- A reel of stretch film stands on this part and turns with it on a fixed upright spindle.
- Datum: the top of a fixed zinc-plated steel washer, 60 mm across, on which the part turns.
- Spindle: 25 mm across. A clip on it begins 70.5 mm above the datum.
- Reel: cardboard core with a 76 mm bore, up to 20 kg, dropped on from above by hand. It must stand 6 mm above the datum.
- When the film stops, a full reel mustn't run on: about 0.8 Nm of drag is wanted, and less as the reel empties.
- No lubricant, indoor dust; 500 a year.

The reel's own weight can do the braking, since it falls as the film is used up. 196 N on a ring of 25 mm mean radius, with friction of about 0.16 for acetal on steel, gives 0.8 Nm. So the underside touches the washer only on a rim from 40 to 60 mm across, which stands 1 mm proud and keeps the rubbing radius where I want it.

The core stands on a 92 mm flange whose top is 6 mm above the washer. Above it, a plug 74 mm across leaves 2 mm in the core's 76 mm bore. An 8 mm chamfer at its top leads the core on when it is lowered blind.

The part is 70 mm high, so 0.5 mm is left under the clip, which keeps it on the spindle when an empty core is pulled off. The bore is 25.3 mm.

Acetal runs dry on steel and turns well from bar; 500 a year don't pay for a mould.

CAD program (build123d, mm):

```python
"""Lower centre. The reel's core stands on its flange. The reel's own weight presses its rim on the drag washer: 0.8 Nm when full, so that it doesn't overrun."""

import math
from build123d import *

BASE_Z, BASE_T = 740, 8
BASE_TOP = BASE_Z + BASE_T
REEL_Z = BASE_TOP + 10
CENTRE_D = 74
CENTRE_H = 70
SPINDLE_D = 25


def sin(degrees):
    return math.sin(math.radians(degrees))


def tan(degrees):
    return math.tan(math.radians(degrees))


def outline(points, plane=Plane.XY):
    """A face from its corners (a, b) or (a, b, radius)."""
    spots = [Vector(*p[:2]) for p in points]
    runs = []
    for k, p in enumerate(spots):
        if len(points[k]) < 3:
            runs.append([p])
            continue
        a, b = (spots[k - 1] - p).normalized(), (spots[(k + 1) % len(spots)] - p).normalized()
        half, r = a.get_angle(b) / 2, points[k][2]
        runs.append([p + a * (r / tan(half)), p + (a + b).normalized() * (r / sin(half) - r), p + b * (r / tan(half))])
    edges = []
    for run, after in zip(runs, runs[1:] + runs[:1]):
        edges += [Edge.make_three_point_arc(*run)] if len(run) > 1 else []
        edges += [Edge.make_line(run[-1], after[0])] if (run[-1] - after[0]).length > 1e-6 else []
    face = Face(Wire(edges))
    return plane * (face if face.normal_at().Z > 0 else -face)


def half_section(points):
    """Half the section of a round piece, from its corners (diameter, z) or (diameter, z, chamfer)."""
    spots, out = [Vector(p[0] / 2, p[1]) for p in points], []
    for k, p in enumerate(spots):
        ends = (spots[k - 1], spots[(k + 1) % len(spots)]) if len(points[k]) > 2 else ()
        out += [p + (q - p).normalized() * points[k][2] for q in ends] or [p]
    return outline([(p.X, p.Y) for p in out], Plane.XZ)


DRAG_D, DRAG_T, DRAG_RIM = 60, 4, 10

flange, bore, inner = REEL_Z - BASE_TOP - DRAG_T, SPINDLE_D + 0.3, DRAG_D - 2 * DRAG_RIM
with BuildPart() as part:
    revolve(half_section([(inner, 0), (DRAG_D, 0), (DRAG_D, 1), (92, 1, 1), (92, flange, 1), (CENTRE_D, flange), (CENTRE_D, CENTRE_H, 8), (bore, CENTRE_H, 0.5), (bore, 1), (inner, 1)]), Axis.Z)

result = part.part
```
